Under the cart's rear end hangs an electrical cabinet of 45 kg at most. This piece carries its left side, and also a limit switch that feels ramps on the floor.

Datums: the deck's underside, the inboard face of a deck rib (80 mm deep), and the plane of the cabinet's back, square to that rib. You can join to deck and rib. The cabinet's M8 screws come from behind, 35 mm inboard of the rib's face, 205 and 415 mm below the deck. The switch lies flat in the plane of the rib's face, with M5 screws 19 and 49 mm ahead of the cabinet's plane, 365 and 425 mm below the deck.

Allow for a 3 g knock fore and aft: 660 N, 310 mm below the deck. End no lower than 500 mm. There's no room for nuts. 100 a year.

Two mounting planes at right angles, one long drop: that is a piece of angle. I saw 450 mm of 60 x 60 x 8 mm S235 and weld it to the deck and the rib. One leg lies on the rib's face and takes the switch lower down; the other faces the cabinet's back.

Nuts have no room, so all six holes are tapped. The 8 mm leg gives an M8 screw a full diameter of thread, and an M5 more than that. Folded sheet of 3 or 4 mm would need inserts.

The knock bends the angle most at the rib's lower edge: 660 N x 230 mm = 152 N m. On a section modulus of about 6.9 cm³ that is 22 MPa. The free edges and the lower end are broken by 0.5 mm, since a fitter's hands work around them.

CAD program (CadQuery, mm):

```python
"""Left hanger, left as seen from the cart's front.

The deck's underside lies at z = 570; x runs ahead from the cabinet's plane, y inboard from the rib's face.
"""

import math

import cadquery as cq

RAIL_Z = 20  # the rail heads
HEIGHT = RAIL_Z + 560
PLATE = 10
EDGE_BREAK = 0.5  # at 45 degrees, on the cut edges that a hand meets
UNDER_DECK = HEIGHT - PLATE
RIB_XS = (-325, 0, 325)
BOX_X = 50
BOX_Z = RAIL_Z + 240
HANGER, HANGER_T, HANGER_Z, HANGER_SCREW_X = 60, 8, RAIL_Z + 100, 285
BOX_SCREWS = [(BOX_X + s * HANGER_SCREW_X, y) for s in (-1, 1) for y in (-105, 105)]
LIMIT_Y = 34
LIMIT_Z = RAIL_Z + 125
LIMIT_SCREWS = [(x, y) for x in (-15, 15) for y in (0, 60)]  # EN 50041


def hanger_holes(right):
    """Places, directions and sizes of a hanger's tapped holes: the cabinet on one leg, the limit switch on the other."""
    across = RIB_XS[-1] - PLATE / 2 - HANGER_SCREW_X
    holes = [((across, 0, BOX_Z + y), (0, 1, 0), 8) for _, y in BOX_SCREWS[:2]] + [((0, LIMIT_Y + y, LIMIT_Z + z), (1, 0, 0), 5) for y, z in LIMIT_SCREWS]
    return holes if right else [((y, x, z), (v, u, 0), d) for (x, y, z), (u, v, _), d in holes]


right = False

angle = (
    cq.Workplane("XY", origin=(0, 0, HANGER_Z))
    .polyline([(0, 0), (HANGER, 0), (HANGER, HANGER_T), (HANGER_T, HANGER_T), (HANGER_T, HANGER), (0, HANGER)])
    .close()
    .extrude(UNDER_DECK - HANGER_Z)
    .edges("|Z")
    .sort(lambda e: math.hypot(e.Center().x - HANGER_T, e.Center().y - HANGER_T))[1:]  # all but the inner corner
    .chamfer(EDGE_BREAK)
    .faces("<Z")
    .edges()
    .chamfer(EDGE_BREAK)
)
for at, way, d in hanger_holes(right):
    angle = angle.cut(cq.Workplane(cq.Plane(origin=at, normal=way)).circle(d / 2).extrude(HANGER_T))

result = angle
```
